- Carries the shaft on which a drone's front rotor arm tilts, one on each side of the pod.
- Datum: inner face of a 3 mm plywood side plate, on the shaft's axis; outward is positive. The plate can be bored to suit.
- Two 6805 ball bearings (25 x 37 x 7 mm). The shaft's shoulder meets the outer one at 71; a crank bears on the inner one at -5.
- Three 8 mm tie rods, tapped M4, run across the pod to the opposite housing. They sit on a 27 mm radius at 0, 108 and 252 degrees from forward, and end at -5. Their screws come from outside, with heads that pass through the plate.
- The pod's fairing leaves a radius of 21.6 mm around the outer end.
- Load: 73 N of thrust at 420, up or forward.
- 300 a year; dust and damp.

Thrust far outboard makes this a bending job, so the bearings go as far apart as shaft and crank allow. That gives a 76 mm long body, 69 mm between bearing centres, and loads of 446 and 373 N.

Both seats must lie on one axis. I turn the part from thick 6061 tube and bore a 37 mm seat, 7 mm deep, at each end. Between them a 34.5 mm bore leaves shoulders for the outer rings.

The body is 41 mm across at its ends, inside the fairing, and waisted to 37 mm to save weight. There, 26 N·m gives about 21 MPa.

A flange, 64 mm across and 5 thick, lies inside the plate. It is drilled 4.4 mm for the three screws, which clamp it straight onto the ties. The arm's 31 N·m then reach the opposite housing through metal, with about 600 N in a tie when the thrust is upward and 870 N when it is forward, and the plywood takes only the thrust itself and any difference between the two arms.

The part in CadQuery (millimetres):

```python
"""Bearing housing. z runs outward along the shaft's axis from the flange's inner face, which lies at -5 from the datum; x points forward."""

import math
import cadquery as cq

SIDE_X = 50  # inner face of a side plate, from the pod's middle
FRONT_ROOT = 124
SHOULDER = (28.5, 3)
BEARING = (25, 37, 7)  # 6805
HOUSING_D, HOUSING_WAIST, HOUSING_BORE, HOUSING_FLANGE = 41, 37, 34.5, (64, 5)
HOUSING_L = FRONT_ROOT - SHOULDER[1] - SIDE_X + HOUSING_FLANGE[1]
TIE_R = 27
TIE_ANGLES = (0, 108, 252)


def polar(r, angle):
    return r * math.cos(math.radians(angle)), r * math.sin(math.radians(angle))


def turned(profile):
    """A piece of revolution about z from its (radius, z) corners."""
    return cq.Workplane("XZ").polyline(profile).close().revolve(360, (0, 0, 0), (0, 1, 0))


def housing_profile():
    r, seat, flange, wide = HOUSING_D / 2, BEARING[1] / 2, HOUSING_FLANGE, BEARING[2]
    waist = [(r, 10), (HOUSING_WAIST / 2, 15), (HOUSING_WAIST / 2, HOUSING_L - 14), (r, HOUSING_L - 9)]
    inside = [(seat + 0.4, HOUSING_L), (seat, HOUSING_L - 0.4), (seat, HOUSING_L - wide), (HOUSING_BORE / 2, HOUSING_L - wide), (HOUSING_BORE / 2, wide), (seat, wide), (seat, 0.4), (seat + 0.4, 0)]
    return [(flange[0] / 2, 0), (flange[0] / 2, flange[1]), (r, flange[1]), *waist, (r, HOUSING_L - 0.5), (r - 0.5, HOUSING_L), *inside]


housing = (
    turned(housing_profile())
    .copyWorkplane(cq.Workplane("XY"))
    .pushPoints([polar(TIE_R, a) for a in TIE_ANGLES])
    .circle(2.2)
    .cutBlind(HOUSING_FLANGE[1])
)

result = housing
```
